Between a robot's forearm and its hand, two small servos turn about crossed directions, and this link joins them. Datum: the first servo's axis (z), level with the hand's centreline; x points to the hand, in mm.

- First servo's output faces down at z −25: pilot 16, six M3 on a 26 circle, one 2 mm dowel.
- Second servo's axis runs along y at x 50, z 0. Its mounting face is at y −18 and its 45 mm body lies toward +y. Spigot 34, four M2.5 on a 40.5 circle.
- The link swings ±45° in a slot of the forearm's shell, whose lower edge is at z −34.5 and whose upper edge is at z 27.
- The hand's bracket swings ±45° about the second axis. Its side plate starts at y −25, and the near face of its cross plate is 26 from that axis.
- Load: 3 kg held 90 beyond the second axis, plus a 0.54 kg hand. The servo can peak at 10 N m.
- 60 needed a year.

Two mounting faces at right angles make this an angle bracket: a flat plate under the first servo and an upright plate beside the second. Both are 5 mm thick. The flat plate ends at z −30, so 4.5 mm remain to the shell's slot. The heads of the M3 screws stand 3 mm out below the plate and leave 1.5 mm of that. Above, the upright ends at z 24.5, 2.5 mm under the slot's upper edge. The tightest place is the flat plate's front edge at x 56: with the hand bent fully down, its bracket passes at 26 − (6 + 30) × 0.707 = 0.5 mm, so this edge must not move forward or down.

The critical place is the root where the plates meet. It is 5 mm thick and 15 mm long at its narrowest. Load and hand put about 3.5 N m of twist on it. A 15 × 5 mm section resists with about 100 mm³, so the shear stress is 35 MPa, and about 100 MPa at the servo's 10 N m peak. 7075-T6 carries that with a good margin.

The link is milled from one block, so the corner needs no screws in its 5 mm edges. The upright is rounded to 49 mm round its servo, and the flat plate to 36 mm round the output, which keeps the swinging ends compact.

CAD program (CadQuery, mm):

```python
"""Right wrist link."""

import math
import cadquery as cq

WRIST = 50
CLEARANCE = {2: 2.4, 2.5: 2.9, 3: 3.4, 4: 4.5, 5: 5.5, 6: 6.6, 8: 9}
COUNTERBORE = {2: 4.3, 2.5: 5.2, 3: 6.2, 4: 8, 5: 9.5, 6: 11}
LEAD_IN = 0.5


class Size:
    """A joint module. z is its axis, z = 0 its mounting face; the output stands proud of the plate that it is screwed to."""

    def __init__(self, d, plate, spigot, mount, flange, pilot, bolts, dowel):
        self.d = d
        self.plate = plate
        self.spigot = spigot
        self.mount = mount  # count, thread, circle, engagement
        self.flange = flange
        self.pilot = pilot
        self.bolts = bolts
        self.dowel = dowel
        self.face = plate + 2


D = Size(45, 5, 34, (4, 2.5, 40.5, 5.5), 32, 16, (6, 3, 26, 6), 2)
WRIST_SIDE = -18


def outline(plane, *corners):
    """A wire like a belt round pulleys (x, y, radius), anticlockwise: a radius of 0 is a sharp corner."""
    spans = []
    for (ax, ay, ra), (bx, by, rb) in zip(corners, corners[1:] + corners[:1]):
        spans.append(math.atan2(by - ay, bx - ax) - math.acos((ra - rb) / math.hypot(bx - ax, by - ay)))

    def rim(corner, angle):
        x, y, r = corner
        return x + r * math.cos(angle), y + r * math.sin(angle)

    belt = plane.moveTo(*rim(corners[0], spans[0]))
    for out, after, corner in zip(spans, spans[1:] + spans[:1], corners[1:] + corners[:1]):
        belt = belt.lineTo(*rim(corner, out))
        if corner[2]:
            turn = (after - out) % (2 * math.pi)
            belt = belt.threePointArc(rim(corner, out + turn / 2), rim(corner, after))
    return belt.close()


def seat(m, plate, x, y):
    """In an upright plate: the pilot bore and sunk screws that hold a module's housing, whose mounting face is at that y."""
    count, thread, circle, _ = m.mount
    return (
        plate.copyWorkplane(cq.Workplane("ZX", origin=(x, y, 0)))
        .pushPoints([(0, 0)])
        .cskHole(m.spigot, m.spigot + 2 * LEAD_IN, 90)
        .copyWorkplane(cq.Workplane("XZ", origin=(x, y - m.plate, 0)))
        .polarArray(circle / 2, 180 / count, 360, count)
        .cboreHole(CLEARANCE[thread], COUNTERBORE[thread], thread + 0.2)
    )


def hub(m, plate, z):
    """In a link: the pilot bore, dowel hole and screws for a module's output, which rests on the plate at that z."""
    count, thread, circle, _ = m.bolts
    return (
        plate.copyWorkplane(cq.Workplane("XY", origin=(0, 0, z)))
        .pushPoints([(0, 0)])
        .cskHole(m.pilot, m.pilot + 2 * LEAD_IN, 90)
        .pushPoints([(circle / 2, 0)])
        .hole(m.dowel + 0.02)
        .polarArray(circle / 2, 180 / count, 360, count)
        .hole(CLEARANCE[thread])
    )


def make_wrist_link():
    face, r, root = WRIST_SIDE - D.face, D.flange / 2 + 2, (WRIST - 20, WRIST + 6)
    yaw_plate = outline(
        cq.Workplane("XY", origin=(0, 0, face - D.plate)),
        (0, 0, r),
        (root[1], WRIST_SIDE, 0),
        (root[1] - 12, -4, 12),
    ).extrude(D.plate)
    # x forward and z up, seen from the right; the extrusion runs toward -y
    flex_plate = outline(
        cq.Workplane("XZ", origin=(0, WRIST_SIDE, 0)),
        (root[0], face - D.plate, 0),
        (WRIST - 5, face - D.plate, 0),
        (WRIST, 0, D.d / 2 + 2),
    ).extrude(D.plate)
    return hub(D, yaw_plate, face).union(seat(D, flex_plate, WRIST, WRIST_SIDE))


result = make_wrist_link()
```
